This body carries one large suction cup under a sheet-handling robot's bar and gives way upward by 10 mm.

Datum: the centre of the body's top, 10 mm below the bar at rest. The body hangs on a hollow 12 mm plunger. Its shoulder lies 45 mm below the datum, followed by a 14 mm long M10 stud; vacuum comes down its bore. A guide bush, 18 mm in diameter, reaches 21 mm below the datum at rest and 31 when pushed in. Round it sits a spring of 24 mm diameter that needs 43 mm of length at rest, measured from the bar.

A 6 mm pin, 21 mm to the side, stands up into the bar against turning and needs 12 mm of hold. Neighbours hang every 57 mm along the bar; its walls are 63 mm apart.

The cup is 14 high, with an 11 mm M10 stud, and its lip must lie 100 mm below the datum. It pulls 91 N, and 46 N sideways. Oily sheet. 480 a year.

The cup's lip and height leave 100 - 14 = 86 mm for the body. In plan it is 56 x 60: 1 mm clear of its neighbour, and 1.5 mm clear of each wall. I mill it from 6061 bar, since it moves with the head and its loads are small.

From the top, a 26 mm pocket takes the 24 mm spring. It is 33 deep: with the 10 mm gap above, this gives the spring its 43 mm, and the bush still stays 2 mm off the floor when the body is pushed in.

Below the pocket, 12 mm of plain 12 mm bore guides the plunger before the M10 thread begins, so the cup's side load goes into the plain bore and not into the thread. An 8.5 mm bore leads the vacuum straight on to an M10 thread, 13 deep, for the cup.

The pin's hole is reamed to 5.98 for a press fit, and leaves 5 mm of wall beside the pocket.

The part in CadQuery (millimetres):

```python
"""Single module."""

import cadquery as cq

PITCH = {3: 0.5, 4: 0.7, 5: 0.8, 6: 1, 8: 1.25, 10: 1.5, 12: 1.75, 16: 2}
LEAD_IN = 0.5
DOWEL_SEAT = 5.98
BAR_T = 16
MODULE_L = 56
MODULE_W = 60
MODULE_H = 86
MODULE_R = 1
SPRING_BORE = 26
SPRING_SEAT = 33
PLUNGER_D = 12
PLUNGER_M = 10
PLUNGER_THREAD = 14
MODULE_PIN_Y = 21
MODULE_PIN_L = 28
PILOT_L = 12
PLUNGER_SEAT = SPRING_SEAT + PILOT_L


def module_body():
    """The block with its pocket for spring and bush, the plunger's pilot bore and thread, and the seat of its pin."""
    return (
        cq.Workplane("XY")
        .rect(MODULE_L, MODULE_W)
        .extrude(-MODULE_H)
        .edges("|Z")
        .fillet(MODULE_R)
        .faces(">Z")
        .workplane(origin=(0, 0, 0))
        .hole(SPRING_BORE, SPRING_SEAT)
        .faces(">Z")
        .edges(cq.selectors.RadiusNthSelector(-1))
        .chamfer(LEAD_IN)
        .faces(">Z")
        .workplane(origin=(0, 0, 0))
        .hole(PLUNGER_D, PLUNGER_SEAT)
        .faces(">Z")
        .workplane(origin=(0, 0, 0))
        .hole(PLUNGER_M, PLUNGER_SEAT + PLUNGER_THREAD + 3)
        .faces(">Z")
        .workplane(origin=(0, 0, 0))
        .pushPoints([(0, MODULE_PIN_Y)])
        .hole(DOWEL_SEAT, MODULE_PIN_L - BAR_T + 2)
    )


module = (
    module_body()
    .faces(">Z")
    .workplane(origin=(0, 0, 0))
    .hole(PLUNGER_M - PITCH[PLUNGER_M])
    .faces("<Z")
    .workplane(origin=(0, 0, 0))
    .hole(PLUNGER_M, 13)
)

result = module
```
